This part ties a ball nut to a hollow push rod and guides both in a 50 mm barrel. Datum: the front of the nut's flange; distances forward, angles round the axis.

- Nut: flange 48 across, body 28 reaching to 40. Six M5 screws enter 10 mm on a 38 mm circle, at 22.5, 112.5, 157.5, 202.5, 292.5 and 337.5°.
- Rod: M34 x 1.5 for its first 16 mm, a 3.15 relief, then 35 ground. Its bore clears the nut's body for 24.5 mm.
- Two plastic keys at 62 and 242°, 26 x 8.06 with 2 mm corners, 7.7 high, tops 28.2 from the axis. A notch across each key's underside at mid-length, 5 wide and 4 high, bridges the magnet ring.
- Two guide bands, 5.4 x 1.5, and a magnet ring 3.9 wide, 43 inside, 48.6 outside.
- At full stroke a buffer, 37 to 43 across, stands at 47; keep at least 4 mm from it.

Thrust 5 kN both ways, screw torque 4.7 N m, speed 250 mm/s. 500 a year.

Nut, rod and guide bands must be coaxial, so all the diameters are turned in one chucking from 6061. The screw holes and key pockets are milled afterwards.

The rod seats at 17. The nut's body then ends 23 mm inside it, 1.5 short of where the rod's bore narrows. The thread pulls the rod against that floor, and a 35 mm pilot at the front centres it.

The length is 42, which leaves 5 mm to the buffer. The bands sit 1.5 from each end, as far apart as the part allows, with the keys between them. The 49 mm outside keeps metal off the barrel.

The key pockets are 8.1 wide with floors 20.5 from the axis, which puts the keys' tops at 28.2. They fall in the wide gaps between the nut's screws. The magnet's groove crosses the pockets at mid-length.

Six M5 screws share 5 kN at 833 N each, 59 MPa. Their threads are 12 deep.

CAD program (build123d, mm):

```python
"""Piston. z = 0 on the front of the nut's flange, z forward. Drawn 28° ahead of the brief's angles: the keys at 62 and 242° lie at 90 and 270° here."""

import math
from build123d import *

PITCH = {3: 0.5, 4: 0.7, 5: 0.8, 6: 1}
LEAD_IN = 0.5
DRILL_POINT = 118
KEYWAY_TURN = 62
NUT_D = 28
NUT_PCD = 38
NUT_SCREW = 5
NUT_TAP = 12
NUT_TURN, NUT_ANGLES = -22.5, (-45, 0, 45, 135, 180, 225)  # how far the nut is turned, and its screws' angles before that
PISTON_D, PISTON_L, PISTON_FLOOR, PISTON_PILOT_L = 49, 42, 17, 7
WEAR_ROOT, WEAR_W, WEAR_FROM_END = 47, 5.6, 1.5  # ISO 10766 groove
MAGNET_ROOT, MAGNET_W = 43, 4
GUIDE_W = 8.1
GUIDE_L = 26
GUIDE_R = 2
GUIDE_FLOOR = 20.5
GUIDE_MID = PISTON_L / 2
MAGNET_FROM = GUIDE_MID - MAGNET_W / 2
PISTON_TURN = KEYWAY_TURN - 90
ROD_D = 35
ROD_THREAD = 34
RELIEF_W = 3.15
RELIEF_OVER = 0.5


def outline(outside, inside=None):
    """Corners (diameter, z) of a turned piece's half section, from its outside and its bore, both with z rising. A third number chamfers that corner."""
    inside = inside or [(0, outside[0][1]), (0, outside[-1][1])]
    ring = [*outside, *inside[::-1]]
    corners = []
    for before, here, after in zip(ring[-1:] + ring, ring, ring[1:] + ring[:1]):
        if len(here) == 2:
            corners.append(here)
            continue
        for other in (before, after):
            run = math.hypot((other[0] - here[0]) / 2, other[1] - here[1])
            corners.append((here[0] + (other[0] - here[0]) * here[2] / run, here[1] + (other[1] - here[1]) * here[2] / run))
    return corners


def half_section(outside, inside=None):
    return Face(Wire.make_polygon([(d / 2, 0, z) for d, z in outline(outside, inside)]))


def groove(diameter, root, start, width):
    return [(diameter, start), (root, start), (root, start + width), (diameter, start + width)]


def point_length(diameter):
    return diameter / 2 / math.tan(math.radians(DRILL_POINT / 2))


def tap_drill(thread):
    return round(thread - PITCH[thread], 1)


def drilled_depth(thread, depth):
    return depth + 3 * PITCH[thread]


def blind_hole(diameter, depth, drill, drilled):
    """A tapped or reamed hole that goes down from z = 0, with what its drill leaves under it."""
    steps = [(0, 0), (diameter, 0), (diameter, depth), (drill, depth), (drill, drilled), (0, drilled + point_length(drill))]
    return Solid.revolve(Face(Wire.make_polygon([(d / 2, 0, -z) for d, z in dict.fromkeys(steps)])), 360, Axis.Z)


def tapped_hole(thread, depth):
    return blind_hole(thread, depth, tap_drill(thread), drilled_depth(thread, depth))


def from_face(z, points, up=True):
    """Places for holes in the face at z, which looks forward, or to the rear."""
    return [Location((x, y, z), (0 if up else 180, 0, 0)) for x, y in points]


def radial(angle, radius, z):
    """A place on a round face, with its z pointing outward."""
    return Rot(0, 0, angle) * Pos(radius, 0, z) * Rot(0, 90, 0)


def nut_holes(turn):
    """The ball nut's screws, in a piece that is itself turned by turn."""
    angles = [math.radians(angle + NUT_TURN - turn) for angle in NUT_ANGLES]
    return [(NUT_PCD / 2 * math.cos(a), NUT_PCD / 2 * math.sin(a)) for a in angles]


WEAR_GROOVES = (WEAR_FROM_END, PISTON_L - WEAR_FROM_END - WEAR_W)
PISTON = ([(PISTON_D, 0, LEAD_IN), *groove(PISTON_D, WEAR_ROOT, WEAR_GROOVES[0], WEAR_W), *groove(PISTON_D, MAGNET_ROOT, MAGNET_FROM, MAGNET_W),
           *groove(PISTON_D, WEAR_ROOT, WEAR_GROOVES[1], WEAR_W), (PISTON_D, PISTON_L, LEAD_IN)],
          [(NUT_D, 0, LEAD_IN), (NUT_D, PISTON_FLOOR), (ROD_THREAD + RELIEF_OVER, PISTON_FLOOR), (ROD_THREAD + RELIEF_OVER, PISTON_FLOOR + RELIEF_W),
           (ROD_THREAD, PISTON_FLOOR + RELIEF_W), (ROD_THREAD, PISTON_L - PISTON_PILOT_L), (ROD_D, PISTON_L - PISTON_PILOT_L), (ROD_D, PISTON_L, LEAD_IN)])

with BuildPart() as piston:
    revolve(half_section(*PISTON), Axis.Z)
    with BuildSketch(radial(90, GUIDE_FLOOR, GUIDE_MID), radial(270, GUIDE_FLOOR, GUIDE_MID)):
        RectangleRounded(GUIDE_L, GUIDE_W, GUIDE_R)
    extrude(amount=PISTON_D / 2, mode=Mode.SUBTRACT)
    with Locations(*from_face(0, nut_holes(PISTON_TURN), up=False)):
        add(tapped_hole(NUT_SCREW, NUT_TAP), mode=Mode.SUBTRACT)

result = piston.part
```
